- A servo motor's rotor has one of these at each end of its magnet core, to be balanced on.
- Shaft: 22.02 mm where the plate sits. Both plates are pushed on from the rear; the front one stops against a 26 mm collar.
- Core: 38 mm across, 0.44 kg with its magnets. Eight poles of magnets lie round it, out to 44 mm, and begin 0.25 mm inside the core's end faces.
- Fixed insulators round the plate leave a 46 mm bore.
- In front, 3 mm lie between collar and core. Behind the core, the shaft's seat runs on for 3.5 mm, and the rear bearing and its fixed seat begin at 6 mm.
- Balance is corrected by adding putty, which must not fly off at 3,000 rpm.
- About 120 °C.
- 40,000 a year.

The plate lies 0.25 mm from the ends of magnets of both polarities. A steel one would carry flux from north to south and waste it, so it is brass, blanked from 3 mm strip.

At 42 mm across it covers most of the magnets' ends and stays 2 mm clear of the insulators all round. Eight 3 mm holes on a 32 mm circle anchor the putty. Each hole's wall holds the putty against the outward pull, and eight places let the correction be split between neighbours.

Filled flush, the holes hold too little. Each takes 21 mm³, or 0.04 g of putty at 2 g/cm³, which is 0.7 g mm at 16 mm from the axis. Three neighbours on each plate then correct 3.3 g mm in all, but a core that sits 0.01 mm off centre needs 4.4 g mm. So the putty is pressed into the hole and left standing on the plate's outer face, up to 6 mm across and 2 mm high. That gives 0.16 g a place and 12 g mm in all. It pulls outward with only 0.25 N at 3,000 rpm, and stays 1 mm clear of the rear bearing.

The bore is reamed to 21.98 mm, which gives 0.04 mm of press on the shaft. Its 0.5 mm chamfer is on one side only. That side faces forward on both plates, where it leads the plate onto the shaft.

CAD program (CadQuery, mm):

```python
"""Balancing plate."""

import cadquery as cq

LEAD_IN = 0.5
CORE_BORE = 22
PLATE_D = 42
PLATE_T = 3
PLATE_BORE = CORE_BORE - 0.02
PLATE_HOLES = (8, 3, 32)  # for balancing putty: count, diameter, circle

plate = (
    cq.Workplane("XY")
    .circle(PLATE_D / 2)
    .polarArray(PLATE_HOLES[2] / 2, 0, 360, PLATE_HOLES[0])
    .circle(PLATE_HOLES[1] / 2)
    .extrude(PLATE_T)
    .faces(">Z")
    .workplane(origin=(0, 0, PLATE_T))
    .cskHole(PLATE_BORE, CORE_BORE + 2 * LEAD_IN, 90)
)

result = plate
```
